One servo works both hooks of a parcel latch on a hexacopter; the crank is the piece between the servo and the two links. Annual need: 50.

Take the servo's axis as datum. Its disc horn is 20 mm across and 4.5 mm thick, with M3 threads on opposite sides, 14 mm apart, and a centre screw, 5.9 mm across and standing 1.5 mm proud, that must stay reachable. The links are 129.9 mm long between holes and turn on 2.95 mm pins. With the latch shut, their far ends are 142.5 mm to the front and rear of the axis and 9.5 mm below it.

Shut, both links must stand 6° past dead centre, with the crank resting on a fixed stop 4.5 mm above the front pin's centre. It opens by turning 120°. The servo can stall at 1.75 N m. The latch is sheltered, but damp air reaches it.

The far ends lie √(142.5² + 9.5²) = 142.8 mm from the axis, so links of 129.9 mm call for pins 13 mm out. Because those ends sit below the axis, the two pins are not quite opposite. Setting each 6° past its own dead centre puts them about 188° apart.

If the servo stalls against the stop, the eye sees 1.75 N m / 13 mm = 135 N. The eye has 3 mm of metal round its hole and is 4 mm thick, so the stress is about 6 MPa. Its outer radius of 4.5 mm is also what meets the stop.

A jammed hook loads the eye far more. Within 6° of dead centre a link moves less than 0.1 mm, which the play of its pins takes up. At 6° its lever about the axis is only 1.5 mm, so a stall there puts 1.75 N m / 1.5 mm = 1170 N on the eye, or about 49 MPa. 7075 yields near 500 MPa, so the eye holds.

I cut the blank by laser from 7075 plate and drill and ream the holes in a jig, because the latch's timing hangs on where the pins are. Damp air pits bare 7075, so the finished crank is black anodised, with a film of about 10 µm that leaves the pins free. At 4 mm thick, M3 × 8 screws reach 4 mm into the horn without coming out behind. A 21 mm disc covers the horn, and a 6 mm hole in its middle leaves the servo's own screw free.

The horn's threads are exactly opposite and the pins are not, yet the crank also bolts on half a turn round. The front eye then meets the stop while the rear link is still 9° short of dead centre, so the rear hook can push the latch open and drop the parcel. So the top of the disc's rim has a notch 2 mm wide and 1 mm deep, midway between the eyes, which the laser cuts with the blank; the crank is fitted so that the notch points up when the latch is shut. The notch can't prevent a wrong fit, but it shows one before the links go on.

The part in build123d (millimetres):

```python
"""Crank, as it stands with the latch shut.

Origin on the servo's axis at the horn's face: x to the rear, y up, z away from the servo.
CRANK_Z and HOOK_Z are heights above a common level below the latch.
"""

from math import atan2, cos, degrees, radians, sin
from build123d import *

CRANK_Z = 229
CRANK_R = 13
OVER_CENTRE = 6
EYE_R = 4.5
LEVER_T = 4
PIN_HOLE = 3
HOOK_Y = 136.5
HOOK_Z = 240
HOOK_PIN = (6, -20.5)
LINK_Y = HOOK_Y + HOOK_PIN[0]
LINK_Z = HOOK_Z + HOOK_PIN[1]
DEAD_CENTRE = degrees(atan2(LINK_Z - CRANK_Z, LINK_Y))
CRANK_PINS = [(CRANK_R * cos(radians(a)), CRANK_R * sin(radians(a))) for a in (DEAD_CENTRE - OVER_CENTRE, 180 - DEAD_CENTRE - OVER_CENTRE)]
HORN_PITCH = 14
NOTCH_W = 2
NOTCH_DEEP = 1
HORN_SCREWS = [(HORN_PITCH / 2 * cos(radians(a)), HORN_PITCH / 2 * sin(radians(a))) for a in (60, 240)]
CUT, UP = Mode.SUBTRACT, (Align.CENTER, Align.CENTER, Align.MIN)


def boss(places, d, z0, z1, mode=Mode.ADD):
    """A cylinder from z0 to z1 along the z of each place."""
    with Locations(*places):
        with Locations((0, 0, z0)):
            Cylinder(d / 2, z1 - z0, align=UP, mode=mode)


def bore(places, d, z0, z1):
    boss(places, d, z0, z1, CUT)


HERE = [(0, 0)]

with BuildPart() as crank:
    with BuildSketch():
        Circle(HORN_PITCH / 2 + 3.5)
        for x, y in CRANK_PINS:
            SlotCenterPoint((x / 2, y / 2), (x, y), 2 * EYE_R)
        with Locations((0, HORN_PITCH / 2 + 3.5)):  # notch in the rim, up when the latch is shut
            Rectangle(NOTCH_W, 2 * NOTCH_DEEP, mode=CUT)
    extrude(amount=LEVER_T)
    bore(CRANK_PINS, PIN_HOLE, 0, LEVER_T)
    bore(HORN_SCREWS, 3.2, 0, LEVER_T)
    bore(HERE, 6, 0, LEVER_T)

result = crank.part
```
